A rod through the hollow main shaft of a wind turbine sets the pitch of the blades. It is guided at two places, by one of these parts in each.

- Rod: ground steel, 29.94 mm. It slides 76.4 mm at 14 mm/s and turns together with its guides.
- Both seats are 40.00 mm bores. Measured from the shaft's rear end, one starts at 0 and runs on without a shoulder. The other lies from 683 to 723 mm, with a shoulder of 32 mm bore at its rear.
- The part must stay put in either seat.
- Side load: a jammed blade puts 15 kN on its link, 98 mm off the rod's axis. That gives 15 × 98 / 683 = 2.2 kN on each guide. The link also leans by up to 5°, so allow 3 kN.
- Quantity: 24 a year.

Slow sliding on a ground steel rod suits a tin bronze, so I choose CuSn12, turned from hollow bar. Bore and outside are finished in one chucking, which keeps them concentric and the two guides in line.

The outside is 40.06 mm. Pressed into a 40.00 mm seat, it holds by its 0.06 mm of interference, which the rear seat needs as it has no shoulder.

Pressing also closes the bore. I therefore turn it to 30.06 mm, so that it ends near 30.00 mm and leaves the rod about 0.06 mm of play. A bore turned to 30.00 mm could close onto the rod.

The length of 40 mm fills the front seat. Less the 1 mm chamfers, 38 mm carries the rod, and the side load alone gives a pressure of 3,000 / (30 × 38) = 2.6 MPa, low for this bronze. The outer chamfers lead the bush into its seat.

A jammed blade is harder on the front bush than that. Its moment of 15 × 98 = 1,470 Nm would tilt a rod that is free in its guides by 1,470,000 × 683 / (3 × 210,000 × 39,800) = 0.04 rad, but the play allows only 0.06 / 38 = 0.0016 rad. The front bush therefore takes nearly the whole moment, and its ends see about 6 × 1,470,000 / (30 × 38²) = 200 MPa. CuSn12 yields at roughly 150 MPa, so a jam at full force crushes the ends of the bore. After any such jam, the front bush must be replaced and the rod checked for straightness.

CAD program (FreeCAD, mm):

```python
"""Rod bush."""

import FreeCAD as App
import Part
from FreeCAD import Vector

PRESS = 0.06  # interference of a pressed seat
LEAD_IN = 1  # chamfer of turned edges
MAIN_BORE = 40
PITCH_ROD_D, BUSH_L = 30, 40

bore = PITCH_ROD_D + PRESS
outside = MAIN_BORE + PRESS
width = BUSH_L
lead = LEAD_IN

sleeve = Part.makeCylinder(outside / 2, width).cut(Part.makeCylinder(bore / 2, width))
rims = [e for e in sleeve.Edges if isinstance(e.Curve, Part.Circle)]
sleeve = sleeve.makeChamfer(lead, rims)

result = sleeve
Part.show(result)
```
